A switch handle stands well in front of the mechanism that it turns, and this shaft joins the two. Distances run forwards from its seat in the driver.

- Driver: a cast sleeve, 12 mm outside, with a socket from 0 to 13.3. An M3 screw comes in from behind, on the axis, through a 2 mm floor.
- Handle: a moulded hub, about 14 mm outside, with a socket from 61.6 to 106.3. An M3 screw comes in from the side at 93.3.
- Both sockets will be made to the section you choose; they must not slip round.
- 7 Nm in normal use. At 21 Nm, with the mechanism jammed, it may twist 10° at most, or the handle gets too near OFF.
- Dry cabinet, 20,000 a year.

A square section drives both sockets without keys, and drawn square bar only needs sawing, drilling and tapping. The size follows from the torque. At 21 Nm a 6 mm square sees 21,000 / (0.208 × 6³) = 467 MPa in shear; 5 mm would see 808. An 8 mm square measures 11.3 over its corners and would leave the 12 mm driver almost no wall.

I take C45, toughened to 30 HRC and zinc plated. At 7 Nm the stress is 156 MPa. At 21 Nm it is near the shear yield, so a slight set is possible. Over about 95 mm the twist is then 8°, inside the 10° allowed.

The shaft is 102 mm long, which puts about 40 mm of it in the handle and stops short of the socket's floor. The rear end is tapped M3, 8 mm deep. The M3 cross hole at 93.3 mm takes half the width, so that section has to be proved at 21 Nm.

The part in build123d (millimetres):

```python
"""Handle shaft. Forwards is -Y, and the seat in the driver lies at y = -19.7, so the cross hole at 93.3 from the seat stands at y = -113."""

from contextlib import contextmanager
from build123d import *

FRONT = Plane.XZ
DRAFT = 0.5
SHAFT, SHAFT_REAR, SHAFT_LONG, SHAFT_TAPPED, SHAFT_DRILLED = 6, 19.7, 102, 8, 10
HANDLE_SCREW_AT = 113


@contextmanager
def prism(plane, start, end, mode=Mode.ADD, draft=DRAFT):
    """Extrudes the sketch drawn inside from start to end; it narrows on the way by the draft."""
    root = plane.offset(start)
    with BuildSketch(root, mode=Mode.PRIVATE) as sketch:
        yield
    way = plane.z_dir * (end - start)
    bodies = [Solid.extrude(face, way) for face in sketch.sketch.faces()]
    if draft:
        upright = lambda face: abs(face.normal_at().dot(plane.z_dir)) < 0.01
        bodies = [body.draft(body.faces().filter_by(upright), Plane(root.origin, z_dir=way), draft) for body in bodies]
    add(bodies, mode=mode)


with BuildPart() as part:  # 6 mm square
    with prism(FRONT, SHAFT_REAR, SHAFT_REAR + SHAFT_LONG, draft=0):
        Rectangle(SHAFT, SHAFT)
    with Locations(Plane((0, -SHAFT_REAR, 0), z_dir=(0, 1, 0))):
        Hole(1.5, SHAFT_TAPPED)
        Hole(1.25, SHAFT_DRILLED)
    with Locations((0, -HANDLE_SCREW_AT, SHAFT / 2)):
        Hole(1.5, SHAFT)

result = part.part
```
